- Closes the top of a drone's end body and ties three arm roots to two rails. 500 a year.
- Datum: the drone's middle, x outward.
- Canopy outline: (484, ±49), (412, ±136), (414, ±214), (347, ±232), (246, ±167), (209, ±167). Its inner wall lies 3.7 mm inside.
- Arm clamps below, 52 mm wide: centres 29.5 mm in from (484, 0) and (384, ±222), the side ones pointing 75° off x. Bolts on 30 × 43 mm.
- Rails: y = ±151, screws at x = 221, 247, 263, 277, 291, dowels at 231, 284.
- Four webs at (436, ±82.5) and (310, ±190), parallel to the outline, screws 34 mm apart.
- Lug screws below, x = 292 to 326, |y| up to 46, are driven from above; so are screws at (227, ±32) and (261, ±59).
- Signal board on top: centre (258, −86), holes 54 × 62 mm apart.
- Each side arm lifts 255 N, 0.69 m from its clamp. The lower deck is 46 mm away.

Lift on a side arm makes 255 × 0.69 = 176 N·m, so over 46 mm this deck is pushed with 3.8 kN. Across a 52 mm strip of 2 mm sheet that is only 37 MPa. Buckling is the danger, and resistance to it grows with the square of thickness: 2 mm stands 1.8 times the stress that 1.5 mm does. I take 2 mm 7075.

A flat plate full of holes is laser work. The outline sits 4.3 mm inside the canopy's, which leaves about 0.6 mm to its wall.

One large window, with 12 mm corner radii, opens over all the lug screws and lets the signal leads come up. The four outlying screws get 8 mm holes for a key, so more of the plate stays whole. The hole at (261, −59) lies under the signal board, which must come off before a key reaches that screw. The dowel holes are reamed after cutting, because a laser edge is too rough for a press fit that carries shear.

CAD program (CadQuery, mm):

```python
"""Upper deck."""

import math
import cadquery as cq

BOTH = (1, -1)
CLEAR = {3: 3.4, 4: 4.5}  # holes for screws to pass
NOSE_X, BAY_X = 484, 209
EAR, EAR_ANGLE = (384, 222), 15  # where a side arm leaves the canopy, and its sweep
PLAN = [(NOSE_X, 49), (412, 136), (414, 214), (347, 232), (246, 167), (BAY_X, 167)]
DECK_INSET = 4.3
UPPER_T = 2  # the upper deck is the one that the arms' lift compresses
WINDOW = [(392, 70), (360, 118), (298, 118), (298, 46), (284, 28)]  # in the upper deck, over all power terminals
RAIL_Y = 151
RAIL_W = 22
BEARER_X = 247
RAIL_SCREWS = (221, BEARER_X, 263, 277, 291)
RAIL_DOWELS, DOWEL_HOLE = (231, 284), 3.98  # reamed through deck and rail together; each pair bears 4 kN of shear at full thrust
WEB_PITCH = 34
WEB_INSET = 4.65
EAR_WEB = 0.45
ROOT_MID = -29.5
ROOT_HOLE = 4.3
ROOT_BOLTS = [(x * 15, y * 21.5) for x in BOTH for y in BOTH]
POWER_AT = (295, 0)
POWER_HOLES = [(-34, 59), (-34, -59)]
HUB_AT = (258, -86)
HUB_HOLES = [(x * 27, y * 31) for x in BOTH for y in BOTH]
SOCKET_SCREWS = [(227, 32), (227, -32)]


def outline(points, r):
    """A closed outline of straight lines, its corners rounded by r."""
    return cq.Sketch().polygon(points + points[:1]).vertices().fillet(r).reset()


def across(half):
    """An outline's points, with their mirror images in y."""
    return half + [(x, -y) for x, y in half[::-1]]


def inset(points, by):
    """An anticlockwise outline with every side moved inward."""
    moved = []
    for a, b, c in zip(points[-1:] + points[:-1], points, points[1:] + points[:1]):
        m, n = (cq.Vector(p[1] - q[1], q[0] - p[0], 0).normalized() for p, q in ((a, b), (b, c)))
        corner = cq.Vector(b[0], b[1], 0) + (m + n) * (by / (1 + m.dot(n)))
        moved.append((corner.x, corner.y))
    return moved


def frame(x, y, angle=0):
    return cq.Location(cq.Vector(x, y, 0), cq.Vector(0, 0, 1), angle)


def spot(place, x, y):
    return (place * frame(x, y)).toTuple()[0][:2]


FEET = [frame(NOSE_X, 0)] + [frame(EAR[0], s * EAR[1], s * (90 - EAR_ANGLE)) for s in BOTH]


def on_skirt(k, part):
    """Frames on the plan's k-th side and on its mirror image, y outward."""
    (x0, y0), (x1, y1) = PLAN[k], PLAN[k + 1]
    dx, dy = x1 - x0, y1 - y0
    x, y = x0 + dx * part, y0 + dy * part
    return [frame(x, s * y, s * math.degrees(math.atan2(-dx, dy)) - 90) for s in BOTH]


CHEEKS = on_skirt(0, 0.5)
WEBS = [c * frame(0, -WEB_INSET - RAIL_W / 2) for c in CHEEKS + on_skirt(3, EAR_WEB)]  # they carry the arms' lift from the root clamps to the rails
DECK_BOLTS = [spot(f, ROOT_MID + x, y) for f in FEET for x, y in ROOT_BOLTS]
DECK_SCREWS = [(x, s * RAIL_Y) for s in BOTH for x in RAIL_SCREWS] + [spot(w, s * WEB_PITCH / 2, 0) for w in WEBS for s in BOTH]
DECK_DOWELS = across([(x, RAIL_Y) for x in RAIL_DOWELS])


def about(at, points):
    return [(at[0] + x, at[1] + y) for x, y in points]


holes = [
    (ROOT_HOLE, DECK_BOLTS),
    (CLEAR[4], DECK_SCREWS),
    (CLEAR[3], about(HUB_AT, HUB_HOLES)),
    (8, SOCKET_SCREWS + about(POWER_AT, POWER_HOLES)),
    (DOWEL_HOLE, DECK_DOWELS),
]

window = cq.Workplane("XY").placeSketch(outline(across(WINDOW), 12)).extrude(UPPER_T)
result = (
    cq.Workplane("XY")
    .placeSketch(outline(inset(across(PLAN), DECK_INSET), 4))
    .extrude(UPPER_T)
    .cut(window)
)
for d, points in holes:
    result = result.cut(cq.Workplane("XY").pushPoints(points).circle(d / 2).extrude(UPPER_T))
```
